The nose of a 2.4 kg floor robot rests on a small trailing caster. This part joins the caster's fork to the chassis and lets it swivel freely. Heights are above the floor.

- Fork: nylon, with a 3.94 mm bore from 22 to 26 mm. The part must stay fixed in it.
- Chassis: ABS, with a greased 4.2 mm bore from 26 to 42 mm, open at the top.
- A 20 mm roller turns below the fork, its axle 10 mm high and 10 mm behind the swivel axis.
- Worst load: the robot's whole weight, 24 N, on the roller.
- The caster must not fall out when the robot is lifted, yet must come off for repair.
- Damp floors.
- Quantity: 100,000 a year.

The stem is a pin with a head, so cold-heading it from steel wire wastes almost nothing and suits the volume. Heading cannot form the groove for the clip, which is turned in afterwards. Zinc plating then protects the steel from rust on damp floors; the shank's 4 mm is measured over the plating.

The shank is 4 mm. It presses into the fork with 0.06 mm and turns in the chassis with 0.2 mm of play. The weight acts 10 mm off the axis: 24 x 10 = 240 N mm, and on a 4 mm section that is 38 MPa, far below what the steel bears.

The head, 7 mm across and 1.5 mm thick, lies against the underside of the fork at 22 mm. If the press fit ever slips, the fork still cannot drop off. The roller clears it by about 2.5 mm.

Above the chassis, a groove 3.2 mm in diameter and 0.65 mm wide takes a standard retaining clip. It starts at 42.2 mm, which leaves 0.2 mm for the swivel to turn freely. The stem ends at 45 mm, with a 0.4 mm chamfer that leads it into both bores.

CAD program (CadQuery, mm):

```python
"""Caster stem."""

import cadquery as cq

CASTER_BOSS_Z = 42
STEM_D = 4
FORK_Z = 22
CLIP_D, CLIP_T = 3.2, 0.6  # DIN 6799

CASTER_STEM = FORK_Z, (7, 1.5), CASTER_BOSS_Z + 0.2


def pin_profile(neck, head, groove):
    r, foot, top = head[0] / 2, neck - head[1], groove + 2.8
    return [(0, foot), (r - 0.3, foot), (r, foot + 0.3), (r, neck), (STEM_D / 2, neck), (STEM_D / 2, top - 0.4), (STEM_D / 2 - 0.4, top), (0, top)]


def headed_pin(neck, head, groove):
    pin = (
        cq.Workplane("XZ")
        .polyline(pin_profile(neck, head, groove))
        .close()
        .revolve(360, (0, 0, 0), (0, 1, 0))
    )
    clip_groove = (
        cq.Workplane("XY", origin=(0, 0, groove))
        .circle(STEM_D)
        .circle(CLIP_D / 2)
        .extrude(CLIP_T + 0.05)
    )
    return pin.cut(clip_groove)


result = headed_pin(*CASTER_STEM)
```
